When a vehicle's front array hits something, its beams should push on the edge of the side frame, not only on their foot bolts. Design the stop that sits on each beam for this. There are four on a vehicle, so 48 a year.

The frame is 20 mm polypropylene sheet with its edges rounded to 3 mm. Each stop lies in the frame's plane, just ahead of its front edge, on an M10 bolt that clamps it between the beam's flat side and a flange nut, 21 mm across. The beam's side and the frame's outer face are in one plane. Measured square to the edge, the bolt's axis is 25.4 mm away at the two upper beams and 27.5 mm at the two lower ones. The edge slopes, and the beams lie at different angles to it.

Full thrust against an obstacle is about 730 N. Sea water.

The edge meets each beam at a different angle, so I make the stop round: it then works however it is turned on its bolt. It is turned from acetal rod, which doesn't swell much in water and won't corrode against the bolt.

It is 20 thick, like the frame, so it meets the whole flat of the edge, which is 14 mm wide between the roundings. The bore is 11 for the M10 bolt, and the rims have 1 mm chamfers.

There are two sizes, and a vehicle has two of each. The upper stops are 50 across, which leaves 0.4 mm to the edge, and the lower ones 54, which leaves 0.5 mm. The play of the bolts takes this up. At the lower beams a 50 would leave 2.5 mm, and act only as a reserve once the foot has given way a little. The program builds the lower stop; with UPPER_D in its last line, it builds the upper one.

A 50 at the lower beams would miss the need, for it is these beams that take the push. The array's coils hit first, 94 mm below the lower foot bolts, which lie 246 mm below the upper ones. With no help from the beams' tails, 730 N there pushes the lower pair back with 730 × (1 + 94/246) = 1010 N, and pulls the upper pair forward, off its stops, with 280 N. The two sizes can be mixed up, so look at the lower stops once they are fitted: a gap of 2.5 mm to the edge means a 50.

The part in CadQuery (millimetres):

```python
"""Post stop."""

import cadquery as cq

CLEAR = {2.5: 2.9, 3: 3.4, 4: 4.5, 5: 5.5, 6: 6.6, 8: 9, 10: 11, 20: 21}
PLATE = 20
UPPER_D, LOWER_D = 50, 54  # the lower beams' bolts stand further from the frame's edge


def make_post_stop(d):
    return (
        cq.Workplane("XY")
        .circle(d / 2)
        .circle(CLEAR[10] / 2)
        .extrude(PLATE)
        .faces("<Z or >Z")
        .edges(cq.selectors.RadiusNthSelector(-1))
        .chamfer(1)
    )


result = make_post_stop(LOWER_D)  # UPPER_D for the upper beams
```
